The output of this robot joint turns in one crossed roller bearing, and this part holds the bearing's outer ring in the case. It also carries the grease seal.

Take the part's front plane as zero, rearward positive. The bearing's outer ring is 51 mm across with its face at 4.0; the ring may be 0.12 mm narrow. Its inner ring turns, and so does the 44 mm output flange that passes through the part. The case nose is 61 mm in diameter, with its face at 3.1, a 51 mm bore, and eight M2.5 threads on a 56 mm circle from 22.5°. The seal is 44 × 49 × 2.5 mm, pressed in from the front. Nothing may stand forward of zero or outside the nose. The link can tilt the output with 40 N m at most.

Clamping force has to reach the bearing and nothing else. The retainer's flange therefore ends at 2.8 mm and leaves 0.3 mm open to the case, more than the ring's 0.12 mm tolerance. A 50.97 mm spigot enters the case bore and presses on the outer ring only outside 47.5 mm diameter, clear of the turning ring.

At 40 N m the most loaded screw sees about 4 × 40 / (8 × 56 mm) = 357 N. Tightened to 0.3 N m, an M2.5 gives roughly 600 N, so the joint should stay closed. Only 1.3 mm of metal is left under the heads, so I use 7075-T6.

Spigot, bore and the 49 mm seal seat are turned in one chucking. Behind the seal the bore closes to 44.6 mm, which stops the seal and leaves 0.3 mm round the flange. The mill cuts the screw pockets, 1.5 mm deep and open to the rim; 0.9 mm remains between them and the seal seat. The part is anodised.

CAD program (build123d, mm):

```python
"""Bearing retainer. It bears on the roller bearing alone; its screws are tightened crosswise to 0.3 N m."""

import math
from collections import namedtuple
from build123d import *

EDGE, LEAD = 0.2, 0.3  # edge break and lead-in
FIT = 0.03
CLEARANCE = {2: 2.2, 2.5: 2.7, 3: 3.4}
NOSE_D = 61
Holes = namedtuple("Holes", "circle count start d")
RETAINER_SCREWS = Holes(56, 8, 22.5, 2.5)
Ring = namedtuple("Ring", "bore d width")
ROLLER_BEARING = Ring(40, 51, 5)
SEAL = Ring(44, 49, 2.5)
FLANGE_LIP = 4.5
RETAINER_Z, RETAINER_T, RETAINER_POCKET_DEPTH, RETAINER_BORE, ABUTMENT_D = 0.5, 2.8, 1.5, 44.6, 47.5
RETAINER_H = FLANGE_LIP - RETAINER_Z
POCKET_BLEND = 1.4
RETAINER_POCKET_W = 5.2
BASE = (Align.CENTER, Align.CENTER, Align.MIN)


def polar(radius, angle):
    return radius * math.cos(math.radians(angle)), radius * math.sin(math.radians(angle))


def around(holes):
    return PolarLocations(holes.circle / 2, holes.count, holes.start)


def level(z):
    return Plane.XY.offset(z)


def corners(profile):
    """The (radius, z) corners of a turned profile given as (diameter, z) or (diameter, z, chamfer)."""
    points, out = [(d / 2, z) for d, z, *_ in profile], []
    for k, (here, (_, _, *size)) in enumerate(zip(points, profile)):
        for other in (points[k - 1], points[(k + 1) % len(points)]) if size else ():
            out.append(tuple(a + (b - a) * size[0] / math.dist(here, other) for a, b in zip(here, other)))
        if not size:
            out.append(here)
    return out


def half_section(profile):
    with BuildSketch(Plane.XZ) as section:
        with BuildLine():
            Polyline(corners(profile), close=True)
        make_face()
    return section.sketch


def lobed(d, lobes, lobe_d, blend, way=1):
    """A disc with round lobes (way 1) or round bites (way -1), blended into its rim."""
    rim, centre, reach = d / 2, lobes.circle / 2, d / 2 + way * blend
    spread = math.degrees(math.acos((reach ** 2 + centre ** 2 - (lobe_d / 2 + blend) ** 2) / (2 * reach * centre)))
    with BuildSketch() as outline:
        with BuildLine():
            for k in range(lobes.count):
                angle, step = lobes.start + k * 360 / lobes.count, 360 / lobes.count
                middle, joints = Vector(polar(centre, angle)), []
                for side in (-1, 1):
                    pivot, foot = Vector(polar(reach, angle + side * spread)), Vector(polar(rim, angle + side * spread))
                    joints.append(middle + (pivot - middle).normalized() * lobe_d / 2)
                    ThreePointArc(foot, pivot + ((foot + joints[-1]) / 2 - pivot).normalized() * blend, joints[-1])
                ThreePointArc(joints[0], polar(centre + way * lobe_d / 2, angle), joints[1])
                ThreePointArc(*[polar(rim, angle + turn) for turn in (spread, step / 2, step - spread)])
        make_face()
    return outline.sketch


def pocketed(d, screws, width):
    """A disc less its screw pockets, which open to the rim with rounded mouths."""
    return lobed(d, screws, width, POCKET_BLEND, -1)


RETAINER_PROFILE = [
    (SEAL.d, 0, LEAD), (NOSE_D, 0), (NOSE_D, RETAINER_T, EDGE), (ROLLER_BEARING.d - FIT, RETAINER_T),
    (ROLLER_BEARING.d - FIT, RETAINER_H, EDGE), (ABUTMENT_D, RETAINER_H), (ABUTMENT_D - 2 * LEAD, RETAINER_H - LEAD),
    (RETAINER_BORE, RETAINER_H - LEAD, LEAD), (RETAINER_BORE, SEAL.width), (SEAL.d, SEAL.width)]

with BuildPart() as retainer:
    extrude(pocketed(NOSE_D, RETAINER_SCREWS, RETAINER_POCKET_W), RETAINER_POCKET_DEPTH)
    chamfer(retainer.edges().group_by(Axis.Z)[0], EDGE)
    with Locations(level(RETAINER_POCKET_DEPTH)):
        Cylinder(NOSE_D / 2, RETAINER_T, align=BASE)
    revolve(half_section(RETAINER_PROFILE), Axis.Z, mode=Mode.INTERSECT)
    with around(RETAINER_SCREWS):
        Hole(CLEARANCE[RETAINER_SCREWS.d] / 2)

result = retainer.part
```
